Design the rod that turns a crank's motion into the rocking of a lift shaft in a warehouse vehicle; 800 a year. Its two pins are 16 mm thick and 108 mm apart. The crank pin makes half a turn in 2 s, forth and back at each lift, in a needle bearing 22 mm outside and 12 mm long. The other pin rocks in a lined bush, 18 mm outside and 12 mm long with its 1 mm collar, which lies against the lever. Crank and lever faces leave 13.9 mm between them for rod, collar and play. The rod is pulled with up to 3.5 kN.

With 13.9 mm between the faces and 1 mm taken by the collar, a 12 mm rod leaves 0.9 mm of play, holds the other 11 mm of the bush and is just as thick as the needle bearing is long. So I laser-cut it from 12 mm S355 plate and ream the eyes.

The two ends differ. The drawn-cup needle bearing takes its shape from its seat, so that eye is finished to 21.98 mm for a light press; the bush gets 18 mm. Both eyes have 6 mm of wall, which makes them 34 and 30 mm across. At the needle eye the pull gives 3500 / (2 × 6 × 12) = 24 MPa, and in the 15 mm wide shank 19 MPa. A thinner rod would be strong enough but would leave the needle bearing unsupported at its ends. Radii of 12 mm join shank and eyes. The rod is zinc plated before the eyes are reamed to size, as 8 µm of zinc on their walls would close them by 16 µm and spoil the fits.

The model, in CadQuery:

```python
"""Connecting rod."""

import cadquery as cq

CON_ROD = 108
LINK_THICK = 12
EYE_D = 18
NEEDLE_D = 22
LEAD_IN = 0.5
PRESS = 0.04


def eye_bore(d, thick):
    """Through a flat piece that stands on z = 0, with a lead-in on both sides."""
    r = d / 2
    return (
        cq.Workplane("XZ")
        .polyline(
            [
                (0, 0),
                (r + LEAD_IN, 0),
                (r, LEAD_IN),
                (r, thick - LEAD_IN),
                (r + LEAD_IN, thick),
                (0, thick),
            ]
        )
        .close()
        .revolve(360, (0, 0), (0, 1))
    )


NEEDLE_SEAT = NEEDLE_D - PRESS / 2  # N6
long = CON_ROD
first_eye = NEEDLE_SEAT

part = cq.Workplane("XY").box(long, 15, LINK_THICK, centered=(False, True, False))
for x, d in ((0, first_eye), (long, EYE_D)):
    part = part.union(
        cq.Workplane("XY").center(x, 0).circle(d / 2 + 6).extrude(LINK_THICK)
    )
part = part.edges("|Z").filter(lambda e: abs(e.Center().y) > 1).fillet(12)

for x, d in ((0, first_eye), (long, EYE_D)):
    part = part.cut(eye_bore(d, LINK_THICK).translate((x, 0, 0)))

result = part
```
